Please design the turning plate that joins two micro servos and a camera hinge. Origin: pan axis at the top face; x right, y forward.

- Pan servo: hangs output down, body 23.4 x 12 mm centred at (-6, 0). Its flanges rest on top, with holes for 2.2 x 6.5 mm tapping screws at x = 8.2 and -20.2.
- Tilt servo: on top, x = -18.5 to 2.5, y = -19.5 to -7.5. One flange, 12 x 1.5 mm, points 4.6 mm down at (-0.75, -13.5).
- Hinge brackets: tapped 4-40 at (±17, 18).
- Camera tab: 18 mm wide, centred. It folds back to y = 14.8, its screw heads 2 mm below the top face.
- Two flat servo leads, 3.7 mm wide, run forward at x = 15.8 and need holding.

A stalled drive pulls the tilt servo 18 N fore and aft, 25 mm up.  Indoor use, 3,000 a year, minimal tooling.

Both servos and the hinge can share one flat plate, so I laser-cut it from 3 mm acetal, with no mould to pay for. The thickness gives the pan servo's screws 3 mm of thread in 1.8 mm pilots. Those are drilled in a jig located in the window.

The window is 23.7 x 12.8 mm, 0.15 mm clear at each end of the servo. The tilt servo's flange presses into a 1.45 mm slot, 0.05 mm tight, so the kerf must be tried on each batch. A 2.2 mm round relief at the slot's end keeps the flange's rim off the 0.85 mm web beside the window.

The slot alone should not take the tipping load. Two cable ties strap the case down and share 18 x 25 / 12 = 38 N. They pass through slots behind the servo and notches in the window's edge. Four more slots tie down the leads.

A 23 x 7 mm front notch lets the camera tab fold, leaving two ears with 3.3 mm holes for the brackets.

CAD program (CadQuery, mm):

```python
"""Carrier plate. Here z = 0 is the bottom face on the pan axis; the brief's datum, the top face, lies at z = 3."""

import cadquery as cq

CARRIER_W, CARRIER_T = 46, 3
CARRIER_FRONT, CARRIER_BACK = 21, 28
NOTCH_W, NOTCH_DEPTH = 23, 7
EAR_HOLE, EAR_PITCH, HINGE_Y = 3.3, 34, 18
WINDOW_L, WINDOW_W, PILOT_HOLE = 23.7, 12.8, 1.8
SLOT_X, SLOT_Y, SLOT_W, SLOT_L = -0.75, -13.5, 1.45, 12.5  # grips a flange of the tilt servo by 0.05; the kerf is tried on each batch
SLOT_RELIEF = 2.2  # the beam pierces here, and the flange's rim stays off the thin web at the window
TIE_SLOT_L, TIE_NOTCH = 3.6, 1.3
TIE_SLOT_W = 2.2  # wide enough for the laser in this sheet
SERVO_TIES_X = (-12.3, -4.7)
LEADS_X, LEAD_SLOT_PITCH, LEAD_TIES_Y = 15.8, 6, (4.8, -9.3)
SERVO_W = 12
SERVO_OFFSET = 6
FLANGE_PITCH = 28.4
SERVO_TIE_SLOTS = [(x, SLOT_Y - (SERVO_W + TIE_SLOT_W) / 2) for x in SERVO_TIES_X]
LEAD_TIE_SLOTS = [(LEADS_X + side * LEAD_SLOT_PITCH / 2, y) for y in LEAD_TIES_Y for side in (-1, 1)]
FLANGE_HOLES = [(side * FLANGE_PITCH / 2 - SERVO_OFFSET, 0) for side in (-1, 1)]

radius = CARRIER_W / 2
plate = (
    cq.Workplane("XY")
    .moveTo(-radius, CARRIER_FRONT)
    .lineTo(-radius, radius - CARRIER_BACK)
    .threePointArc((0, -CARRIER_BACK), (radius, radius - CARRIER_BACK))
    .lineTo(radius, CARRIER_FRONT)
    .lineTo(NOTCH_W / 2, CARRIER_FRONT)  # the camera's tab swings into this notch
    .lineTo(NOTCH_W / 2, CARRIER_FRONT - NOTCH_DEPTH)
    .lineTo(-NOTCH_W / 2, CARRIER_FRONT - NOTCH_DEPTH)
    .lineTo(-NOTCH_W / 2, CARRIER_FRONT)
    .close()
    .extrude(CARRIER_T)
)
plate = (
    plate
    .pushPoints([(-SERVO_OFFSET, 0)])
    .rect(WINDOW_L, WINDOW_W)
    .cutThruAll()
    .pushPoints([(x, -WINDOW_W / 2) for x in SERVO_TIES_X])
    .rect(TIE_SLOT_L, 2 * TIE_NOTCH)
    .cutThruAll()
    .pushPoints([(SLOT_X, SLOT_Y - SLOT_RELIEF / 4)])
    .rect(SLOT_W, SLOT_L - SLOT_RELIEF / 2)
    .cutThruAll()
    .pushPoints([(SLOT_X, SLOT_Y + (SLOT_L - SLOT_RELIEF) / 2)])
    .circle(SLOT_RELIEF / 2)
    .cutThruAll()
    .pushPoints(SERVO_TIE_SLOTS)
    .rect(TIE_SLOT_L, TIE_SLOT_W)
    .cutThruAll()
    .pushPoints(LEAD_TIE_SLOTS)
    .rect(TIE_SLOT_W, TIE_SLOT_L)
    .cutThruAll()
    .pushPoints([(side * EAR_PITCH / 2, HINGE_Y) for side in (-1, 1)])
    .circle(EAR_HOLE / 2)
    .cutThruAll()
    .pushPoints(FLANGE_HOLES)
    .circle(PILOT_HOLE / 2)
    .cutThruAll()
)

result = plate
```
